The last gear of a robot vacuum's wheel drive sits on the wheel's axle and must turn with it without lost motion, 1.05 N m at stall in both directions. Take the housing's thrust ring as height zero. The ring is 12.2 mm across, round a 9 mm pocket of grease 1.4 mm deep.

- Axle: 4.97 mm round, with a 4.1 mm square from 0.1 to 6.6 mm. Directly above follows the groove for a 7 mm clip, 0.6 mm thick. From 7.3 mm up the axle is 3.97 mm round, and the gear goes on from that end.
- Driving pinion, acetal: axis 16.8 mm away, module 0.8, 11 teeth, 25°, addendum 0.9 module, shift +0.2, from 0.1 to 7.6 mm.
- Above 7.6 mm turns the pinion's own large wheel, 26 mm across.

No-load speed is 107 rpm. Quantity: 400,000 a year.

At 16.8 mm the pinion calls for 31 teeth, 12.4 mm in pitch radius, so the mesh carries 1.05 / 0.0124 = 85 N. I use nearly all the height for it: teeth 7.2 mm wide, with 0.3 mm left under the large wheel.

The gear is moulded in acetal. Its square hole is 0.04 mm smaller than the axle's square and removes the lost motion. At stall the flats bear about 1,050 / (2 × 6.2 × 1.4²) = 43 MPa on average and more at the corners; acetal yields at about 65. That is the most heavily loaded spot, and it needs a test of repeated reversals.

The hub is 6.5 mm tall and ends below the rim, so the clip lies sunk and clears the wheel above. Between hub and rim the gear is cored to a 1.8 mm web, with six ribs to carry the torque.

Three gates sit 3.6 mm from the axis, on the face toward the ring. Their stubs turn inside the grease pocket and cannot scrape.

The model, in build123d:

```python
"""Output gear. z = 0 is its face toward the thrust ring, 0.1 mm above the ring; z points to the clip."""

import math
from build123d import *

DRAFT = 1
LEAD = 0.3
HUB_R = 4.8
STAGES = ((0.4, 21, 47, 0.3), (0.5, 15, 44, 0.3), (0.6, 13, 42, 0.2), (0.8, 11, 31, 0.2))
HOBBED, STANDARD, STUB = (20, 1, 1.25, 0.4), (20, 1, 1.35, 0.4), (25, 0.9, 1.2, 0.3)
FORMS = ((HOBBED, STANDARD), (STANDARD, STANDARD), (STUB, STUB), (STUB, STUB))
BACKLASH = 0.2  # of a pair, in modules
OUTPUT_W = 7.2
OUTPUT_HUB_W = 6.5
GEAR_WEB = 1.5
GEAR_RIM = 1.4
AXLE_D = 5
RUNNING = 0.03
AXLE_SQUARE = 4.1
SQUARE_GRIP = 0.04


def polar(r, angle, about=(0, 0)):
    return about[0] + r * math.cos(math.radians(angle)), about[1] + r * math.sin(math.radians(angle))


def turned(profile, at=(0, 0), mode=Mode.ADD, rounds=()):
    """Revolves (r, z) corners about z at a place; rounds are (corner's index, radius)."""
    with BuildSketch(Plane.XZ) as section:
        Polygon(*profile, align=None)
        for k, radius in rounds:
            fillet(section.vertices().sort_by_distance((*profile[k], 0))[0], radius)
    add(Pos(*at) * revolve(section.sketch, Axis.Z, mode=Mode.PRIVATE), mode=mode)


def drawn(sketch, root, tip, mode=Mode.ADD, draft=DRAFT):
    """Extrudes a sketch along z from its root, narrowing toward its tip."""
    prism = Solid.extrude(Pos(0, 0, root) * sketch.face(), (0, 0, tip - root))
    sides = prism.faces().filter_by(lambda f: abs(f.normal_at().Z) < 0.5)
    add(prism.draft(sides, Plane((0, 0, root), z_dir=(0, 0, tip - root)), draft), mode=mode)


def bar(a, b, width):
    """A rib in plan, with round ends."""
    with BuildSketch(mode=Mode.PRIVATE) as plan:
        SlotCenterPoint(((a[0] + b[0]) / 2, (a[1] + b[1]) / 2), b, width)
    return plan.sketch


def teeth(module, count, shift, form):
    """An involute gear's outline with round roots, and a tooth on +x."""
    angle, addendum, dedendum, root_round = form
    alpha, pitch = math.radians(angle), module * count / 2
    base, root, tip = pitch * math.cos(alpha), pitch - module * (dedendum - shift), pitch + module * (addendum + shift)
    involute = lambda r: math.tan(math.acos(base / r)) - math.acos(base / r)
    half = lambda r: math.degrees((math.pi / 2 + 2 * shift * math.tan(alpha) - BACKLASH / 2) / count + involute(pitch) - involute(r))
    foot = root + root_round * module
    start = max(base, foot)
    radii = [start + (tip - start) * f for f in (0, 0.15, 0.4, 0.7, 1)]
    edges = []
    for k in range(count):
        a, step = 360 * k / count, 360 / count
        for way in (-1, 1):
            edges.append(Edge.make_spline([Vector(polar(r, a + way * half(r))) for r in radii]))
            if start > foot:
                edges.append(Edge.make_line(polar(foot, a + way * half(start)), polar(start, a + way * half(start))))
        edges.append(Edge.make_three_point_arc(polar(tip, a - half(tip)), polar(tip, a), polar(tip, a + half(tip))))
        edges.append(Edge.make_three_point_arc(polar(foot, a + half(start)), polar(root, a + step / 2), polar(foot, a + step - half(start))))
    return Face(Wire(edges))


def rim_inside(stage):
    module, _, count, shift = STAGES[stage]
    return module * (count / 2 - FORMS[stage][1][2] - shift) - GEAR_RIM


module, _, count, shift = STAGES[3]
with BuildPart() as gear:
    extrude(teeth(module, count, -shift, FORMS[3][1]), OUTPUT_W, dir=(0, 0, 1))
    # Cored round the hub, which ends under the rim so that the clip lies sunk
    turned([(0, OUTPUT_W), (rim_inside(3), OUTPUT_W), (rim_inside(3) - 0.1, GEAR_WEB + 0.3), (HUB_R + 0.1, GEAR_WEB + 0.3), (HUB_R, OUTPUT_HUB_W), (0, OUTPUT_HUB_W)],
           mode=Mode.SUBTRACT, rounds=[(2, 0.4), (3, 0.4)])
    for way in range(0, 360, 60):
        drawn(bar(polar(HUB_R - 0.6, way), polar(rim_inside(3) + 0.3, way), 1.2), GEAR_WEB, OUTPUT_HUB_W - 1)
    with BuildSketch() as seat:
        Circle((AXLE_D - RUNNING - SQUARE_GRIP) / 2)
        Rectangle(AXLE_SQUARE - SQUARE_GRIP, AXLE_SQUARE - SQUARE_GRIP, mode=Mode.INTERSECT)
    extrude(amount=OUTPUT_W, mode=Mode.SUBTRACT)
    chamfer(gear.faces().sort_by(Axis.Z)[0].inner_wires()[0].edges(), LEAD)

result = gear.part
```
